- Job: the fixed half of the wrist fastening on a sensor glove. A tab from the little-finger side closes on it.
- Seat: a wrist band from x -74 (its mouth) to x -37. At x -53 its top is flat from y -17 to y 9.5, with y toward the thumb. It then rolls down the little-finger side at a radius of 22.5 mm.
- Edge bindings cover the first 5 mm at the mouth, and the roll from 60 degrees on.
- The tab carries a mating patch 22 mm wide, centred on x -53. When closed, this reaches from y -14 on the flat to 58 degrees round the roll. The tab runs 20 degrees askew to the wrist.
- The wearer must be able to pull the tab 15 mm tighter.
- Pull on the fastening: 20 N.
- Ten are made a year.

A fastening that closes at any length, with one hand, suggests hook tape. The tape is 1 mm thick, cut to shape and rolled on the band.

It is 30 mm wide, from x -68 to x -38. That is 8 mm more than the mating patch, and it leaves 1 mm to the binding and to the band's front edge. The skew of the tab uses up the 4 mm of this on the side of the mouth, and one corner of the mating patch still overhangs the hooks by about 2 mm.

Round the roll it ends at 58 degrees, level with the mating patch and clear of the binding at 60. On the flat it runs on to y 9.5, about 23 mm past the closed patch, so the tab can be drawn tighter by more than the 15 mm asked. That end is round, which leaves no corner to lift.

The part in FreeCAD (millimetres):

```python
"""Hook patch."""

import math
import FreeCAD as App
import Part
from FreeCAD import Vector

FAR = 300
CUFF_FROM, CUFF_TO = -74, -37
CUFF_TOP, CUFF_R = -2.5, 22.5
CUFF_THUMB_SIDE, CUFF_LITTLE_SIDE, CUFF_FLARE = 32, -33, 20
HOOK_AT, HOOK_WIDTH, HOOK_WRAP, HOOK_THICK = -53, 30, 58, 1
TAB_AT = -53


def wrist(out):
    """Flat above and below, round at the sides, flaring toward the little finger."""
    r, lean = CUFF_R + out, math.cos(math.radians(CUFF_FLARE))
    near = CUFF_THUMB_SIDE - CUFF_R
    z = CUFF_TOP - CUFF_R
    sections = []
    for x in (CUFF_FROM - 5, CUFF_TO + 5):
        far = roll_line(x)
        top = Part.LineSegment(Vector(x, far, z + r), Vector(x, near, z + r))
        thumb = Part.Arc(Vector(x, near, z + r), Vector(x, near + r, z), Vector(x, near, z - r))
        bottom = Part.LineSegment(Vector(x, near, z - r), Vector(x, far, z - r))
        ellipse = Part.Ellipse(Vector(x, far - r / lean, z), Vector(x, far, z + r), Vector(x, far, z))
        little = Part.ArcOfEllipse(ellipse, -math.pi / 2, math.pi / 2)
        sections.append(Part.Wire([c.toShape() for c in (top, thumb, bottom, little)]))
    return Part.makeLoft(sections, True, True)


def roll_line(x):
    """The y at which the cuff's flat top rolls over toward the little finger."""
    flare = math.radians(CUFF_FLARE)
    return CUFF_LITTLE_SIDE + CUFF_R / math.cos(flare) - (x - CUFF_FROM) * math.tan(flare)


def roll_frame(x, wrap=0):
    """On the cuff's roll axis, turned so many degrees round its little-finger side."""
    turn = App.Rotation(Vector(0, 0, 1), -CUFF_FLARE) * App.Rotation(Vector(1, 0, 0), wrap)
    return App.Placement(Vector(x, roll_line(x), CUFF_TOP - CUFF_R), turn)


def skin(form, inner, outer, keep, *away):
    """The cloth between two sizes of one last, as far as it lies in keep and in none of away."""
    cloth = form(outer).common(keep).cut(form(inner))
    for piece in away:
        cloth = cloth.cut(piece)
    return cloth


def sector(start):
    """All of the cuff's little-finger side from start degrees on, through a quarter turn."""
    quarter = Part.makeBox(FAR, FAR, FAR, Vector(-FAR / 2, -FAR, 0))
    return quarter.transformed(roll_frame(TAB_AT, start).toMatrix())


def hook_outline():
    """Square across the wrist, with a round end at the edge of the cuff's flat top."""
    r, z = HOOK_WIDTH / 2, CUFF_TOP - CUFF_R
    tip = CUFF_THUMB_SIDE - CUFF_R
    right_end = Vector(HOOK_AT + r, tip - FAR, z)
    right = Vector(HOOK_AT + r, tip - r, z)
    left = Vector(HOOK_AT - r, tip - r, z)
    left_end = Vector(HOOK_AT - r, tip - FAR, z)
    outline = Part.Wire([
        Part.LineSegment(right_end, right).toShape(),
        Part.Arc(right, Vector(HOOK_AT, tip, z), left).toShape(),
        Part.LineSegment(left, left_end).toShape(),
        Part.LineSegment(left_end, right_end).toShape(),
    ])
    return Part.Face(outline).extrude(Vector(0, 0, 2 * CUFF_R))


result = skin(wrist, 0, HOOK_THICK, hook_outline(), sector(HOOK_WRAP))
Part.show(result)
```
